Over the left drive wheel of a robotic mower goes a cover that keeps hands off the tyre and stops thrown soil; it must bear a hand leaning on its outer edge with 100 N, in sun and rain. Take the wheel's axis at the body's flat side wall as datum: the tyre is 224 mm across and runs from 14 to 59 mm out from the wall (17 to 62 mm at its top, as the wall leans in by 1.5°), the next body panel begins 133 mm ahead up to 77 mm up, above which its edge slopes back at 40° to about 105 mm ahead at the wall, and from 125 mm up a top cover may stand 0.8 mm proud of the wall. The wall is 3 mm thick and has three 4.6 mm holes for 3.9 mm screws driven from inside, 36 mm ahead and 66 mm behind at 84 mm up, and 15 mm behind at 104 mm up; 30,000 a year.

Sun and rain point to ASA, and the shape to one moulding: a 5 mm back plate against the wall and a 4 mm roof that stands 65 mm out over the tyre, along its whole length. A roof of 54 mm would leave 8 mm of the tyre bare to hands and soil at its top, and a taper toward the wall behind the axle would leave some 35 mm of it bare 90 mm back. The roof clears the tyre by over 17 mm at the top and 16 mm in front, so clods pass. A hand's 100 N at the edge, spread over 100 mm of roof, gives 100 × 65 / 267 mm³ = 24 MPa at the root, which ASA bears. The root is rounded for the same reason.

The plate's thickness is set just below the root, where it is cut back by 1.1 mm for the top cover. A 3 mm plate would keep 1.9 mm there, and the same hand would give 100 × 65 / 60 mm³ = 108 MPa, over twice the 45 MPa at which ASA yields. The 5 mm plate keeps 3.9 mm, and sees 100 × 65 / 253 mm³ = 26 MPa, which ASA bears. Below the screws, where the plate braces itself against the wall, 3 mm would see 100 × 65 / 150 mm³ = 43 MPa, too near to yield; 5 mm sees 100 × 65 / 417 mm³ = 16 MPa.

Three bosses on the plate take the screws from inside, so none shows. A curved rib outside the tyre's circle stiffens the plate. The arch's top is cut back by 1.1 mm at the wall to pass over the proud cover. The lower edges lean by about 3°, so that the mould's halves shut there without rubbing.

The model, in CadQuery:

```python
"""Left wheel arch. y runs up from the lawn, 112 mm below the wheel's axis, and z out from the wall.
It is drawn as the right arch, with x forward, then mirrored, so that x runs to the rear in the result."""

import math
import cadquery as cq

SKIN = 3  # wall of the outer panels
SHUT_OFF = 3.2  # lean of edges along which the halves of a mould shut on each other
SKIN_R = SKIN / 2
ROOT_R = 0.8
BOSS_D = 8.6
PILOT_D = 3.2
HOOD_LAP = 0.8
ARCH = [(132, 90, 0), (132, 188, 12), (65, 245, 30), (-62, 245.5, 60), (-116, 208, 40), (-135.5, 151, 0)]
ARCH_UNDER = [(200, 40, 0), (200, 105, 0), (124, 105, 0), (-199, 188, 0), (-199, 40, 0)]  # cuts off the roof's ends and the flange; it leans by SHUT_OFF
ARCH_W, ARCH_T, ARCH_HUB_R, ARCH_FLARE, ARCH_REBATE = 65, 4, 72, 0.7, 237  # the roof reaches out past the tyre
ARCH_PLATE = 5  # bears a leaning hand even where it is cut back for the top cover
ARCH_STEP_R, ARCH_STEP_H, ARCH_STEP_ENDS = 121, 8, (35, 140)  # the curved rib over the tyre
ARCH_SCREWS = [(-66, 196), (-15, 216), (36, 196)]
AXLE_Z = 112


def tan(degrees):
    return math.tan(math.radians(degrees))


def polar(r, degrees):
    return r * math.cos(math.radians(degrees)), r * math.sin(math.radians(degrees))


def shifted(corners, off, closed=True):
    """Corners (x, y, radius), counter-clockwise, moved outward by off."""
    out, points = [], [cq.Vector(c[0], c[1]) for c in corners]
    for k, (p, corner) in enumerate(zip(points, corners)):
        a, b = (p - points[k - 1]).normalized(), (points[(k + 1) % len(points)] - p).normalized()
        if not closed:
            a, b = (b if k == 0 else a), (a if k == len(points) - 1 else b)
        q = p + cq.Vector(a.y + b.y, -a.x - b.x) * (off / (1 + a.dot(b)))
        out.append((q.x, q.y, corner[2] and max(corner[2] + off * math.copysign(1, a.cross(b).z), 0.3)))
    return out


def outline(corners):
    """A closed wire of lines and corner arcs."""
    points, turns = [cq.Vector(x, y) for x, y, _ in corners], []
    for k, (p, (_, _, r)) in enumerate(zip(points, corners)):
        a, b = (points[k - 1] - p).normalized(), (points[(k + 1) % len(points)] - p).normalized()
        half = math.acos(a.dot(b)) / 2
        turns.append((p + a * (r / math.tan(half)), p + (a + b).normalized() * (r / math.sin(half) - r), p + b * (r / math.tan(half))) if r else (p,))
    edges = []
    for turn, following in zip(turns, turns[1:] + turns[:1]):
        if len(turn) > 1:
            edges.append(cq.Edge.makeThreePointArc(*turn))
        edges.append(cq.Edge.makeLine(turn[-1], following[0]))
    return cq.Wire.assembleEdges(edges)


def lofted(corners0, z0, corners1, z1):
    """A solid with straight sides from one outline to another."""
    wires = [outline(corners0).translate(cq.Vector(0, 0, z0)), outline(corners1).translate(cq.Vector(0, 0, z1))]
    return cq.Workplane(obj=cq.Solid.makeLoft(wires, True))


def drafted(corners, z0, z1, draft, off=0):
    """The outline holds at z0, and narrows toward z1."""
    return lofted(shifted(corners, off), z0, shifted(corners, off - abs(z1 - z0) * tan(draft)), z1)


def pins(d, z0, z1, draft):
    """Bosses or cored holes at the screws: d across at z0, narrowing toward z1."""
    high = abs(z1 - z0)
    cone = cq.Solid.makeCone(d / 2, d / 2 - high * tan(draft), high, cq.Vector(0, 0, z0), cq.Vector(0, 0, z1 - z0))
    return cq.Workplane("XY").pushPoints(ARCH_SCREWS).eachpoint(lambda loc: cone.moved(loc), True)


def arch_wall():
    """The arch's roof."""
    def ends(off):
        return shifted(ARCH, off, False) + shifted(ARCH, off - ARCH_T, False)[::-1]

    return lofted(ends(0), 0, ends(ARCH_FLARE), ARCH_W)


def arch_step():
    """The curved rib, with its rounded root and a foot sunk in the plate."""
    root = 1.2 - 0.3 * (ARCH_PLATE - 1) / (ARCH_STEP_H - 1)  # half the rib's width where it meets the plate
    section = [
        (ARCH_STEP_R - 3, 1, 0),
        (ARCH_STEP_R + 3, 1, 0),
        (ARCH_STEP_R + 3, ARCH_PLATE, 0),
        (ARCH_STEP_R + root, ARCH_PLATE, ROOT_R),
        (ARCH_STEP_R + 0.9, ARCH_STEP_H, 0),
        (ARCH_STEP_R - 0.9, ARCH_STEP_H, 0),
        (ARCH_STEP_R - root, ARCH_PLATE, ROOT_R),
        (ARCH_STEP_R - 3, ARCH_PLATE, 0),
    ]
    ring = (
        cq.Workplane("XY")
        .add(outline(section))
        .toPending()
        .revolve(360, (0, 0, 0), (0, 1, 0))
        .rotate((0, 0, 0), (1, 0, 0), 90)
    )
    sector = [(0, 0, 0)] + [(*polar(3 * ARCH_STEP_R, a), 0) for a in (ARCH_STEP_ENDS[0], 90, ARCH_STEP_ENDS[1])]
    return ring.intersect(drafted(sector, 0, ARCH_STEP_H + 1, 30)).translate((0, AXLE_Z, 0))


def under_arch():
    return drafted(ARCH_UNDER, -1, ARCH_W + 1, -SHUT_OFF, -tan(SHUT_OFF))


def on_plate(edge):
    return abs(edge.Center().z - ARCH_PLATE) < 0.01


def make_right_arch():
    flange = shifted(ARCH, -1, False)
    arch = arch_wall().union(lofted(flange, 0, flange, ARCH_PLATE))
    # the root of the roof, without the plate's long lower edge
    arch = arch.edges().filter(lambda e: on_plate(e) and 20 < e.Length() < 200).fillet(SKIN_R)

    arch = arch.union(arch_step()).union(pins(BOSS_D, 12, 1, -1))
    # the feet of the bosses
    arch = arch.edges("%CIRCLE").filter(lambda e: on_plate(e) and e.radius() < 5).fillet(ROOT_R)

    hub = cq.Workplane("XY", origin=(0, AXLE_Z, -1)).circle(ARCH_HUB_R).extrude(ARCH_PLATE + 2)
    rebate = cq.Workplane("XY").box(200, 260 - ARCH_REBATE, HOOD_LAP + 1.3, centered=False).translate((-100, ARCH_REBATE, -1))
    return arch.cut(under_arch().add(hub)).cut(rebate).cut(pins(PILOT_D - 0.1, 0, 13, -0.55))


result = make_right_arch().mirror("YZ")
```
